Operators stand plastic wafer cassettes on four small rests, then push them about 20 mm along into a nest. Design the rest.

- It lies on a flat, anodised aluminium ledge 19 mm wide, beside a wall. Two M3 threads, 20 mm apart, run parallel to the wall and 7.5 mm from it.
- The cassette's foot must sit 2 mm above the ledge and slide without catching on anything.
- A full cassette weighs 2 kg, shared by four rests.
- Any static charge on the cassette has to drain to the earthed metal beneath.
- It must not scratch the cassette or shed particles, must stand alcohol, and must be replaceable on site.

Yearly need: 400.

Charge has to leave the cassette slowly, so the rest is static-dissipative polypropylene. The ledge's anodised skin insulates, and the charge therefore passes through the two steel screws into their threads. These must be tapped after anodising, or masked for it, since the same skin inside them would block the charge.

At 400 a year a mould would not pay. The pads are milled from 2 mm sheet, which sets the height directly. Each is 13 × 35 mm with 3 mm corners, and stops 1 mm short of the wall. Square upper edges would meet the sliding foot as a sharp 2 mm step, and could catch or scrape it, so a 0.5 mm chamfer runs all round the top.

The screws are countersunk M3. Their cones are 1.86 mm deep, just inside the 2 mm sheet, so the heads lie flush and the foot slides over them. Each pad carries only about 5 N, so wear rather than strength decides its life, and two screws free it for replacement.

The model, in build123d:

```python
"""Pad."""

from build123d import *

DOWN = (0, 0, -1)
LEFT = (0, 1, 0)
BACK = (1, 0, 0)
CLEAR = {3: 3.4, 4: 4.5, 5: 5.5, 6: 6.6, 8: 9}  # clearance holes to ISO 273
SUNK_HEAD = 2.24  # a countersunk head's diameter over its thread's
PAD_W = 13
PAD_L = 35
PAD_T = 2
PAD_PITCH = 20
PAD_BREAK = 0.5  # chamfer round the top, where the cassette's foot slides on


def grid(middles, du, dv):
    return [(u + a, v + b) for u, v in middles for a in sorted({-du / 2, du / 2}) for b in sorted({-dv / 2, dv / 2})]


def on_z(z, pairs):
    return [(x, y, z) for x, y in pairs]


def facing(point, way, x_dir=None):
    """A place at the point with its z along the way."""
    return Location(Plane(point, x_dir or (LEFT if abs(Vector(way).X) == 1 else BACK), way))


def rounds(points, way, d, length, mode=Mode.ADD):
    with Locations(*[facing(p, way) for p in points]):
        Cylinder(d / 2, length, align=(Align.CENTER, Align.CENTER, Align.MIN), mode=mode)


def holes(points, way, d, depth):
    rounds(points, way, d, depth, Mode.SUBTRACT)


def countersinks(points, way, m, depth):
    holes(points, way, CLEAR[m], depth)
    with Locations(*[facing(p, way) for p in points]):
        Cone(SUNK_HEAD * m / 2, m / 2, 0.62 * m, align=(Align.CENTER, Align.CENTER, Align.MIN), mode=Mode.SUBTRACT)


with BuildPart() as pad:
    with BuildSketch():
        RectangleRounded(PAD_W, PAD_L, 3)
    extrude(amount=PAD_T)
    chamfer(pad.edges().group_by(Axis.Z)[-1], PAD_BREAK)
    countersinks(on_z(PAD_T, grid([(0, 0)], 0, PAD_PITCH)), DOWN, 3, PAD_T)

result = pad.part
```
